- Carries one end of a sprung roller, and slides up and down in a steel cheek by 6.5 mm.
- Datum: the roller's axis, and the cheek's inner face; "out" is away from the roller.
- Cheek: 8 mm thick, with a window 24 mm wide that opens upward and ends 15.5 mm below the axis. Under it a 4 mm web remains on the inner side, with a 9 mm slot. Outside the web is a pocket 24 mm wide, whose floor, 44.8 mm below the axis, is the lower stop.
- Roller bearing: 8 x 16 x 5 mm, from 1 mm in to 4 mm out.
- Cam follower: a 4 x 9 x 4 mm bearing on a 4 mm pin, 38.8 mm below the axis, from 3 to 7 mm in. It lifts with up to 91 N and is pushed sideways with 32 N.
- Spring: 8.2 mm inside, centred 3.2 mm out, its lower end 10.5 mm up. The spigot of its upper seat hangs inside it, 7.8 mm thick; its end, 19.5 mm up as drawn, is the upper stop.
- 1,200 a year; a smear of grease.

The follower is pushed sideways far below the roller, which would cock a short block. This one is guided from top to toe: 55 mm long and 23.9 mm wide, in a 24 mm window and pocket. Brass slides on plated steel with little grease.

Above, a 30 mm wide flange laps the cheek's inner face. Below, only the outer half runs on, as a tail 3.85 mm thick outside the web. Flange and tail leave 0.15 mm each, so the block can't wander in or out. The tail's foot rests on the pocket's floor.

A 7 mm arm reaches from the tail through the slot to the follower. At its root, 91 N x 9.15 mm gives 28 MPa. A small collar touches the follower's inner ring only.

The bearing presses into a seat with a 13 mm hole behind it, and a 7.8 mm spigot centres the spring. It is 2.5 mm high, so it meets the upper stop after 6.5 mm. The sides and the flange's guiding face are milled from outside in one set-up, seat, arm and the tail's inner face from inside in a second, and the spigot from above in a third.

The model, in build123d:

```python
"""Sliding block. Its origin is on the roller's axis, in the cheek's inner face."""

from build123d import *

LANE_Y = 50  # from the middle of the machine to the middle of the cheek
BASE_Z = 6
BASE_T = 8
BASE_TOP = BASE_Z + BASE_T
NEST = 1
SEAT_Z = BASE_TOP - NEST
BLOCK_H = 13
BEARING_D, BEARING_W, BEARING_CLEAR, BEARING_GRIP, LEAD_IN = 16, 5, 13, 0.01, 0.4
RISER_Z = SEAT_Z + BLOCK_H
RISER_H = 15
STEM_H = 5
PLATE_Z = RISER_Z + RISER_H + STEM_H
PLATE_T = 6
CAM_LIFT = 3
CARRIER_Z = PLATE_Z + PLATE_T
CARRIER_W = 76
CARRIER_H = 25
ROLLER_D = 30
ROLLER_L = 86
ROLLER_GAP = 0.3
ROLLER_Z = CARRIER_Z + CARRIER_H + ROLLER_GAP + ROLLER_D / 2
CORE_COLLAR = 2
CHEEK_T = 8
CHEEK_H = 113
CHEEK_IN = LANE_Y - CHEEK_T / 2
GUIDE_W = 24
GUIDE_WEB = 4
SLIDER_UP, SLIDER_DOWN, SLIDER_R, SLIDER_PLAY, SLIDER_END_PLAY, SLIDER_FLANGE_W, SLIDER_FLANGE = 10.5, 12, 3.5, 0.1, 0.15, 30, 1.5
FOLLOWER_D, FOLLOWER_W, FOLLOWER_RING, FOLLOWER_GAP = 9, 4, 5.5, 1  # 684 bearings on headed pins run on the cams
PIN_D = 4
PIN_GRIP = 0.03
FOLLOWER_Y, FOLLOWER_Z = CARRIER_W / 2 + FOLLOWER_GAP, CARRIER_Z - CAM_LIFT + FOLLOWER_D / 2
ARM_D, ARM_COLLAR, ARM_DOWN = 7, 0.5, 6  # each block's arm, which carries the follower
SPRING_Y = 49.2
SPIGOT_D = 7.8
SPIGOT_H = 2.5
UP, DOWN = (Align.CENTER, Align.CENTER, Align.MIN), (Align.CENTER, Align.CENTER, Align.MAX)
FROM_Y = (90, 0, 0)


def box(x0, x1, y0, y1, r=0):
    """The corners (x, y, radius) of a rectangle."""
    return [(x0, y0, r), (x1, y0, r), (x1, y1, r), (x0, y1, r)]


def outline(corners):
    """Adds a polygon with rounded corners to the sketch at hand."""
    with BuildSketch(mode=Mode.PRIVATE) as shape:
        Polygon(*[c[:2] for c in corners], align=None)
        for x, y, r in corners:
            if r:
                fillet(shape.vertices().sort_by_distance((x, y, 0))[0], r)
    add(shape.sketch)


def bore(d, depth):
    """A flat-bottomed hole down from each location at hand."""
    Cylinder(d / 2, depth, align=DOWN, mode=Mode.SUBTRACT)


def mouth(d, edge):
    """A lead-in chamfer of 45 degrees on a hole."""
    Cone(d / 2, d / 2 + edge, edge, align=DOWN, mode=Mode.SUBTRACT)


ARM_Y, ARM_Z = FOLLOWER_Y + FOLLOWER_W - CHEEK_IN, FOLLOWER_Z - ROLLER_Z  # the end of a block's arm
SLIDER_BODY, SLIDER_RIM = [box(-w / 2, w / 2, ARM_Z - ARM_DOWN, SLIDER_UP, SLIDER_R) for w in (GUIDE_W - SLIDER_PLAY, SLIDER_FLANGE_W)]
SLIDER_TAIL_Y = GUIDE_WEB + SLIDER_END_PLAY
SLIDER_SEAT = ROLLER_L / 2 + CORE_COLLAR + BEARING_W - CHEEK_IN

with BuildPart() as block:
    with BuildSketch(Plane.XZ.offset(SLIDER_END_PLAY)):
        outline(SLIDER_BODY)
    extrude(amount=CHEEK_T + SLIDER_END_PLAY, dir=(0, 1, 0))
    with BuildSketch(Plane.XZ.offset(SLIDER_END_PLAY)):
        outline(SLIDER_RIM)
    extrude(amount=SLIDER_FLANGE - SLIDER_END_PLAY, dir=(0, -1, 0))
    with Locations((0, SLIDER_TAIL_Y, -SLIDER_DOWN)):  # under the bearing only the outer half runs on, as a tail
        Box(SLIDER_FLANGE_W, CHEEK_T, CHEEK_H, align=(Align.CENTER, Align.MAX, Align.MAX), mode=Mode.SUBTRACT)
    with Locations(Location((0, SLIDER_TAIL_Y, ARM_Z), FROM_Y)):  # the arm; its collar touches the follower's inner ring only
        Cylinder(ARM_D / 2, SLIDER_TAIL_Y - ARM_Y - ARM_COLLAR, align=UP)
        Cylinder(FOLLOWER_RING / 2, SLIDER_TAIL_Y - ARM_Y, align=UP)
    with Locations(Location((0, ARM_Y, ARM_Z), FROM_Y)):
        bore(PIN_D - PIN_GRIP, CHEEK_T - ARM_Y)
    with Locations((0, SPRING_Y - CHEEK_IN, SLIDER_UP)):
        Cylinder(SPIGOT_D / 2, SPIGOT_H, align=UP)
    with Locations(Location((0, -SLIDER_FLANGE, 0), FROM_Y)):  # N7 seat for a 688 bearing
        bore(BEARING_CLEAR, SLIDER_FLANGE + CHEEK_T)
        bore(BEARING_D - BEARING_GRIP, SLIDER_FLANGE + SLIDER_SEAT)
        mouth(BEARING_D, LEAD_IN)

result = block.part
```
